Two prongs reach under a photomask and carry it by its corners; this is the left one, 70 mm from the hand's middle line. Measured forward from the gripper's front edge, it lies against the gripper's underside in a slot 7.04 mm wide and 0.5 mm deep that runs back to −43 mm, with M2.5 threads at −22 and −34 mm; a rear pad has two 2.06 mm pegs at 4.2 and 11.2 mm; and a front tip, with a 1.6 mm thick base and an M2 screw at 134 mm, is 7 mm wide from 128 to 140 mm and then 3 mm wide along the outer edge to 158 mm. The prong must stay between 62 and 80 mm from the middle line and within 6 mm below the mask, which rests 1 mm above the prong's top; the worst load is 2 N at 152 mm, where it may sink 0.5 mm, and 200 are needed a year.

Height is scarce and the load sits far out, so the material's stiffness decides. The prong hangs under the gripper, so it bends from the front screw, 174 mm behind the load. A stainless 303 bar, 7 mm wide and 4 mm high, sinks by 2 × 174³/(3 × 193,000 × 37.3) = 0.49 mm, and its thinner front end adds less than 0.01 mm: this only just meets the 0.5 mm allowed. Aluminium of the same section would sink 1.4 mm. The stress at the front screw's countersunk hole, the weakest section, is only 2 × 174/7.6 = 46 MPa.

The prong is milled, 198 mm long, and fills the gripper's slot, which keeps it parallel. Two M2.5 screws, countersunk from below, hold it without adding height.

The last 30 mm are lowered by 1.6 mm, so that the tip's base lies flush with the top face. The final 18 mm narrow to 3 mm along the outer edge, following the tip, with a 2 mm radius at the step. The 2.4 mm left under the tip takes the M2 thread. Two 2 mm holes grip the rear pad's pegs.

The model, in CadQuery:

```python
"""Left prong.

The origin is the middle of the top face's rear edge, 40 mm behind the gripper's front edge; forward is -y, outward -x.
PRONG_ROOT, PRONG_STEP, PRONG_END and MASK_STOP are counted along y from the wrist's axis, 226 mm behind that front edge.
"""

import cadquery as cq

PRONG_W, PRONG_H, PRONG_ROOT, PRONG_STEP, PRONG_END, NOSE_W = 7, 4, -186, -366, -384, 3
MASK, MASK_STOP = 152, -381  # SEMI P1 six-inch mask
TIP_SEAT = 1.6
TIP_L = 12
NEST_PLAY = 0.8
PAD_PEG = 2
PAD_PEGS = [(0, -2), (0, -9)]
NEST_BACK = MASK_STOP + MASK + NEST_PLAY
CLEAR = {2: 2.4, 2.5: 2.9, 3: 3.4, 4: 4.5, 5: 5.5, 8: 9}
PRONG_SCREW, TIP_SCREW = 2.5, 2

half, step, end = PRONG_W / 2, PRONG_STEP - PRONG_ROOT, PRONG_END - PRONG_ROOT
nose = -half + NOSE_W

# Bar with a narrow nose, rounded at the inside corner
prong = (
    cq.Workplane("XY")
    .polyline([(-half, 0), (half, 0), (half, step), (nose, step), (nose, end), (-half, end)])
    .close()
    .extrude(-PRONG_H)
    .edges("|Z")
    .edges(cq.selectors.NearestToPointSelector((nose, step, -PRONG_H / 2)))
    .fillet(2)
)

# Seat of the tip
seat = (
    cq.Workplane("XY", origin=(0, end, -TIP_SEAT))
    .box(PRONG_W, step + TIP_L - end, TIP_SEAT, centered=(True, False, False))
)
prong = prong.cut(seat)

# Pad pegs
prong = (
    prong.faces(">Z")
    .workplane(origin=(0, 0, 0))
    .pushPoints([(x, NEST_BACK - PRONG_ROOT + y) for x, y in PAD_PEGS])
    .hole(PAD_PEG)
)

# Tapped hole for the tip screw
prong = (
    prong.faces(">Z")
    .workplane(origin=(0, 0, 0))
    .pushPoints([(0, step + TIP_L / 2)])
    .hole(TIP_SCREW)
)

# Clearance holes for the prong screws, countersunk from below
underside = cq.Plane(origin=(0, 0, -PRONG_H), xDir=(1, 0, 0), normal=(0, 0, -1))
result = (
    prong.copyWorkplane(cq.Workplane(underside))
    .pushPoints([(0, 6), (0, 18)])
    .cskHole(CLEAR[PRONG_SCREW], 2 * 1.12 * PRONG_SCREW, 90)
)
```
